- Sits in: a 16-slot stator, insulated; heights are from mid-stack. Each slot offers 41.6 mm² between radius 22.5 and 30.9. End discs lie at ±16.2.
- Makes: one two-pole phase straight across 230 V, 50 Hz, with about 1,500 turns and 0.4 A.
- Shares with: a second phase a quarter turn away, wound afterwards, which needs the other eight slots and about as much room for its ends. Paper 0.3 mm thick parts the ends of the two phases.
- Room for both phases' ends: from a neck of radius 16 out to radius 31, and up to ±30.2, where covers close it.
- Leads: two tails leave through the lower cover, one at radius 18.6 and 90°, the other at radius about 21.4 and 55°. Angles run from +x toward +y; this phase has the slots between 0 and 90° and those opposite.
- Heat: cut-out at 130 °C; the coils are varnished.
- Number: 50,000 a year.

A two-pole phase fills two opposite quarters, so the coil sides take four neighbouring slots on each side. With 370 wires of 0.265 mm a slot holds 20.4 mm² of copper, or half its area, and 8 × 370 / 2 = 1,480 turns. At 0.4 A that is 7.3 A/mm², high enough that the winding's temperature must be tested.

Half of each quarter's wires turn left and half turn right, so a coil end carries two slots' wire and needs about 83 mm². This phase is wound first and takes the inner ring, from radius 16 to 22 and 14 mm high, which is just that area. The ring outside it stays free for the second phase.

To reach the inner ring, the wires cross inward from their slots in a layer only 4.2 mm high against the end disc. At radius 22 a quarter turn gives that layer 34.6 × 4.2 = 145 mm², but the wire of four slots takes 4 × 41.6 = 166 mm² when packed as in the slots. So the layer must be pressed to 56 % copper before the second phase is wound, and a trial winding must show that it stays that low with its enamel unhurt. The second phase passes over that layer, with the paper between. Both tails leave at the lower end.

The part in CadQuery (millimetres):

```python
"""Main winding."""

from math import cos, radians, sin, tan
import cadquery as cq

STACK = 30
SLOTS = 16
SLOT_IN = 21.3
SLOT_OUT = 32.6
TOOTH_W = 3
LINER_MID = 1.25
END_DISC = 1.2
WEDGE_T = 0.5
NECK_OUT = 16
COIL_H, COIL_SPLIT_R, COIL_R = 14, 22, 30.8  # each head takes two slots' wire at half fill
COIL_LAP = 4.2
PAPER_T = 0.3
COVER_T = 1.2
SLOT_PITCH = 360 / SLOTS
DISC_Z = STACK / 2 + END_DISC
COIL_Z = DISC_Z + COIL_H
WEDGE_R = SLOT_OUT - LINER_MID - WEDGE_T
PAPER_R = COIL_SPLIT_R + PAPER_T / 2
TAIL_D = 0.8
SPLICES = {"main": (18.6, 90), "common": (PAPER_R, 55)}  # radius and angle


def coil_side():
    """Corners of the wire in a stator slot between parallel teeth, inside the liner and wedge."""
    half = radians(SLOT_PITCH / 2)
    side = [(x, x * tan(half) - (TOOTH_W / 2 + LINER_MID) / cos(half)) for x in (SLOT_IN + LINER_MID, WEDGE_R)]
    return [(x, -y) for x, y in side] + side[::-1]


def belts(angle):
    """The slot angles of one phase: two opposite quarters of the stator."""
    return [angle + side + (k + 0.5) * SLOT_PITCH for side in (0, 180) for k in range(SLOTS // 4)]


def polar(r, angle):
    return r * cos(radians(angle)), r * sin(radians(angle))


def ring(r_in, r_out, height, arc=360):
    """A round-cornered bundle of wire on the end disc, turned from +x."""
    profile = (
        cq.Sketch()
        .push([((r_in + r_out) / 2, DISC_Z + height / 2)])
        .rect(r_out - r_in, height)
        .reset()
        .vertices()
        .fillet(1)
    )
    return cq.Workplane("XZ").placeSketch(profile).revolve(arc, (0, 0, 0), (0, 1, 0))


# the coils of one belt turn inward from their slots
lap = ring(NECK_OUT + 2, COIL_R, COIL_LAP, 90)
main = (
    ring(NECK_OUT, COIL_SPLIT_R, COIL_H)
    .union(lap)
    .union(lap.rotate((0, 0, 0), (0, 0, 1), 180))
)

# the coil sides in their slots
side = cq.Workplane("XY").polyline(coil_side()).close().extrude(DISC_Z + 2)
for angle in belts(0):
    main = main.union(side.rotate((0, 0, 0), (0, 0, 1), angle))
main = main.mirror("XY", union=True)

# the two sleeved tails below the lead-side heads
common_r, common_angle = SPLICES["common"]
tails = (
    cq.Workplane("XY", origin=(0, 0, -COIL_Z))
    .pushPoints([polar(*SPLICES["main"]), polar(common_r - TAIL_D, common_angle)])
    .circle(TAIL_D / 2)
    .extrude(COVER_T, both=True)
)

result = main.union(tails)
```
